In a circuit breaker's toggle mechanism this lever carries the upper links and is held by a latch; once freed, it swings 21° and lets the contacts open. Its datum is the 4 mm pivot pin, with y toward the line end and z toward the face, in the latched position. The links' 4 mm pin sits at (-11.5, 5) and pushes toward the face with up to 320 N. The latch's edge is at (-34, -11.5) and must be pushed aside by the part itself when released. A fixed 4 mm stop pin at (3, 7) ends the swing. To reset, a 3 mm pin on the handle's lever moves in an arc of 20.8 mm radius about (-13, -12), from (-21.2, 7.1) to (-27.9, 2.5), and must bring the part back to 2° past the latch. Life is 8,000 operations; 200,000 parts a year.

All the work lies in one plane, so the cradle is a flat stamping, 2 mm thick. Nose and cam rub under load, hence 16MnCr5, case hardened over a tough core.

The links' push at 11.5 mm is held by the nose at about 34 mm, so the latch carries 320 × 11.5/34 = about 108 N. The nose has a ramp of 35° and a 0.8 mm radius, so this force throws the latch aside as soon as it is free.

The arm behind the nose is 5 mm deep at its thinnest, where bending reaches about 210 MPa. In the links' hole the pin presses with 320/(4 × 2) = 40 MPa. At least 2.1 mm of metal surrounds each hole.

The upper edge is a hollow cam, shaped so that the reset pin meets it when tripped and has turned it through 23° at the end of its arc. A horn beside the pivot meets the stop pin after 21°.

The part in CadQuery (millimetres):

```python
"""Cradle."""

from math import atan2, cos, degrees, dist, radians, sin, tan
import cadquery as cq

SIDES = (-1, 1)
HUB = (-1, 31)
HIP = (0.5, 48)
CRADLE = (12, 43)
STOP = (15, 50)
LATCH = (-22.75, 26.5)
RESET = -10.5
TRIPPED = 12
THROW = 21
OVERRUN = 2
PIN = 3
JOURNAL = 4
PLAY = 0.1
CRADLE_T = 2
LATCH_T = 1.5
RESET_PIN = (-12, 17)
CATCH_Z = 31.5
RAMP = 35
RAMP_L = 0.5
NOSE_R = 0.8
CAM_TURN = 18


def turned(p, angle, about=(0, 0)):
    y, z, a = p[0] - about[0], p[1] - about[1], radians(angle)
    return about[0] + y * cos(a) - z * sin(a), about[1] + y * sin(a) + z * cos(a)


def step(p, length, angle):
    return turned((p[0] + length, p[1]), angle, p)


def heading(a, b):
    return degrees(atan2(b[1] - a[1], b[0] - a[0]))


def about(origin, corners):
    return [(y - origin[0], z - origin[1], *r) for y, z, *r in corners]


def on_lever(p, lean):
    return turned((HUB[0] + p[0], HUB[1] + p[1]), -lean, HUB)


CATCH = (LATCH[0] + LATCH_T / 2, CATCH_Z)


def outline(corners):
    """A closed (y, z) wire from its corners; a third number rounds that corner."""
    ends = []
    for a, b, c in zip(corners[-1:] + corners, corners, corners[1:] + corners):
        turn = (heading(b, c) - heading(a, b) + 180) % 360 - 180
        lead = b[2] * abs(tan(radians(turn / 2))) if b[2:] else 0
        ends.append((step(b, lead, heading(b, a)), step(b, lead, heading(b, c))))
    wire = cq.Workplane("YZ").moveTo(*ends[0][1])
    for start, end in ends[1:] + ends[:1]:
        wire = wire.lineTo(*start)
        if dist(start, end) > 1e-6:
            wire = wire.tangentArcPoint(end, relative=False)
    return wire.close()


def cradle_outline():
    """Horn for the stop pin, hollow cam for the reset pin, and a nose whose ramp throws the freed latch aside."""
    horn, top, eye = turned(STOP, THROW, CRADLE)[0] - JOURNAL / 2, HIP[1] + 4.2, 4.5
    tripped, reset = turned(on_lever(RESET_PIN, TRIPPED), THROW, CRADLE), turned(on_lever(RESET_PIN, RESET), -OVERRUN, CRADLE)
    first, last = (heading(tripped, reset) - s * CAM_TURN for s in SIDES)
    a, b = step(tripped, PIN / 2, first + 90), step(reset, PIN / 2, last + 90)
    r = dist(a, b) / 2 / sin(radians(CAM_TURN))
    cam = [(*step(a, -1.5, first), 2), (*step(a, r * tan(radians(CAM_TURN)), first), r), (*step(b, 2.2, last), 1)]
    root, tip = step(CATCH, 0.6, RAMP), step(CATCH, -RAMP_L - NOSE_R, RAMP)
    heel = step(tip, 3.5, RAMP - 90)
    back = [(CRADLE[0] + eye, CRADLE[1] + s * (eye + 0.3), eye) for s in SIDES]
    return about(CRADLE, [*back, (horn, back[1][1], 1), (horn, top, 0.8), (HIP[0] - 4.2, top, 4.2), (HIP[0] - 5, cam[0][1], 2), *cam, (-20.6, cam[2][1], 1),
                          (root[0], 36.5, 2), root, (*tip, NOSE_R), (*heel, 1), (-17.5, heel[1], 1), (-13, 35, 4), (-4, 35.2, 4), (3, back[0][1], 4)])


CRADLE_HOLES = about(CRADLE, [CRADLE, HIP])

result = (
    outline(cradle_outline())
    .pushPoints(CRADLE_HOLES)
    .circle((JOURNAL + PLAY) / 2)
    .extrude(CRADLE_T / 2, both=True)
)
```
